We need the face of a metal guitar body, 300 a year. It carries the cone's well and lets sound out near the neck.

Datum: centre of the tail, outer face. The side wall is 0.91 mm brass, its rim 3.5 mm below the face. Each half of its outside runs: 25 mm straight across; arcs R260/16°, R110/69°, R220/36°; 52 mm straight; reverse arc R51/48°; 38.5 mm straight; arcs R95/16°, R70/72°, R165/19°; 28 mm straight to the centreline. Arcs of the same hand are joined by 1 mm straights.

The brass well is centred 181.5 mm from the tail: bore 243 mm, flange 260 mm across, soldered underneath. Nine 2.2 mm tapping screws, evenly spaced from the neck side on a 125 mm radius, hold a cover. Three 3 mm fingerboard screws pass through at 428.4 mm on the centreline and at 401.7 mm, 22 mm either side. Hands touch the face, often wet.

The top must solder to a brass side and a brass well and live with wet hands unpainted, so it is brass C260, 0.91 mm like the side. A laser-cut blank is pressed into a shallow pan and pierced afterwards, so that forming cannot pull the holes out of shape.

The pan's flange reaches 9 mm down and sits 0.08 mm inside the wall for solder. With the rim 3.5 mm down, that gives a 5.5 mm lap. The edge radius is also 3.5 mm, nearly four thicknesses, which suits pressing.

The opening matches the well's 243 mm bore. The nine 1.8 mm screw pilots are drilled through top and well together once they are soldered, so they line up. The fingerboard screws get 3.4 mm clearance holes.

Sound leaves by two f-shaped groups, each of two curved slots, two 11 mm holes and two 4.5 mm holes. Their edges are rolled down 0.8 mm, which keeps the cut edge below the hand.

CAD program (CadQuery, mm):

```python
"""Top.

The origin is the well's centre on the outer face, 181.5 mm from the tail's outer face; +x points to the neck and +z out of the body.
"""

from math import cos, pi, radians, sin, tan
import cadquery as cq

SCALE, NUT_X = 635, 637
FRET_X = [NUT_X - SCALE * (1 - 2 ** (-n / 12)) for n in range(20)]  # 0 is the nut
COVER_PILOT = 1.8
BOARD_CLEAR = 3.4
SHEET = 0.91
EDGE_R = 3.5
FLANGE = 9
SOLDER_GAP = 0.08
TAIL_X, JOINT_X, TAIL_FLAT = -181.5, FRET_X[14], 25
BOUTS = [(260, 16), (110, 69), (220, 36), (51, -48), (95, 16), (70, 72), (165, 19)]  # radius and turn, tail to neck
FLANK, LAND = 52, 1  # straights: into the waist, and between two arcs
F_AT, F_ROLL, F_LAND = (201.5, 72), 0.8, 0.6
F_SLOT = [(-4.5, -7, 3), (-1.5, 6.3, 3), (-44, 1.8, 24), (-54.5, 16, 1.7), (-58, 13.5, 1.7), (-48, -7, 30)]
F_EYES = [(-52, 24.5, 11), (-6, -14, 4.5)]  # x, y, diameter
WELL_R = 121.5
COVER_SCREWS = 9
COVER_SCREW_R = 125
DOTS = [(5, 0), (7, 0), (9, 0), (12, 0), (15, 21), (15, -21), (17, 0), (19, 22), (19, -22)]  # fret, y
SCREWED_DOTS = DOTS[-3:]


def rounded(plane, corners):
    """A closed wire on a workplane from its corners (x, y, radius)."""
    points = [cq.Vector(x, y) for x, y, _ in corners]
    for i, (_, _, radius) in enumerate(corners):
        corner = points[i]
        back = (points[i - 1] - corner).normalized()
        ahead = (points[(i + 1) % len(points)] - corner).normalized()
        half = back.getAngle(ahead) / 2
        start = corner + back * (radius / tan(half))
        middle = corner + (back + ahead).normalized() * (radius / sin(half) - radius)
        end = corner + ahead * (radius / tan(half))
        plane = plane.lineTo(start.x, start.y) if i else plane.moveTo(start.x, start.y)
        plane = plane.threePointArc((middle.x, middle.y), (end.x, end.y))
    return plane.close()


def dot_at(fret, y):
    """The centre of an inlay dot in the fingerboard; the last three dots mark its screws."""
    return (FRET_X[fret - 1] + FRET_X[fret]) / 2, y


def bout_straights():
    """The straight after each arc of the outline; the one out of the waist brings the side to fret 14."""
    straights, x, turned = [LAND, LAND, FLANK, 0, LAND, LAND, 0], TAIL_X, 0
    for (radius, turn), straight in zip(BOUTS, straights):
        x += radius * abs(cos(radians(turned)) - cos(radians(turned + turn)))
        turned += turn
        x += straight * sin(radians(turned))
    straights[3] = (JOINT_X - x) / sin(radians(sum(turn for _, turn in BOUTS[:4])))
    return straights


def body_outline(z, inset=0):
    """The outline at height z, drawn from the tail to the neck and back along the other side."""
    x, y, turned = TAIL_X + inset, TAIL_FLAT, 0
    outline = cq.Workplane("XY", origin=(0, 0, z)).moveTo(x, y)
    straights = bout_straights()
    straights = straights + straights[-2::-1] + [2 * TAIL_FLAT]
    for (radius, turn), straight in zip(BOUTS + BOUTS[::-1], straights):
        r = (radius if turn > 0 else -radius) - inset
        a, b = radians(turned), radians(turned + turn)
        middle, end = [(x + r * (cos(a) - cos(c)), y + r * (sin(c) - sin(a))) for c in ((a + b) / 2, b)]
        length = straight or 2 * end[1]  # across the neck end
        x, y = end[0] + length * sin(b), end[1] + length * cos(b)
        outline = outline.threePointArc(middle, end).lineTo(x, y)
        turned += turn
    return outline.close()


def pan(under):
    """The flanged shape of the top, so far under the sheet's outer face."""
    return (
        body_outline(-under, SHEET + SOLDER_GAP + under)
        .extrude(under - FLANGE)
        .faces(">Z")
        .edges()
        .fillet(EDGE_R - under)
    )


def f_holes(z, height, grown=0, taper=0):
    """The slots and the round holes of both f-holes, as solids to cut."""
    plane = cq.Workplane("XY", origin=(*F_AT, z))
    slot = rounded(plane, F_SLOT)
    if grown:
        slot = slot.offset2D(grown)
    half = slot.extrude(height, taper=taper)
    for x, y, d in F_EYES:
        eye = cq.Workplane("XY", origin=(F_AT[0] + x, F_AT[1] + y, z)).circle(d / 2 + grown)
        half = half.union(eye.extrude(height, taper=taper))
    hole = half.union(half.rotate((*F_AT, 0), (*F_AT, 1), 180))
    return hole.union(hole.mirror("XZ"))


def top_form(under):
    # rolled edges of the f-holes
    rolls = f_holes(-under - F_ROLL, F_ROLL, F_LAND + under * tan(pi / 8), taper=-45)
    return pan(under).cut(rolls)


well = cq.Workplane("XY").circle(WELL_R).extrude(-FLANGE)
cover_holes = (
    cq.Workplane("XY")
    .polarArray(COVER_SCREW_R, 0, 360, COVER_SCREWS)
    .circle(COVER_PILOT / 2)
    .extrude(-FLANGE)
)
board_holes = (
    cq.Workplane("XY")
    .pushPoints([dot_at(*dot) for dot in SCREWED_DOTS])
    .circle(BOARD_CLEAR / 2)
    .extrude(-FLANGE)
)

top = (
    top_form(0)
    .cut(top_form(SHEET))
    .cut(f_holes(0, -FLANGE))
    .cut(well)
    .cut(cover_holes)
    .cut(board_holes)
)

result = top
```
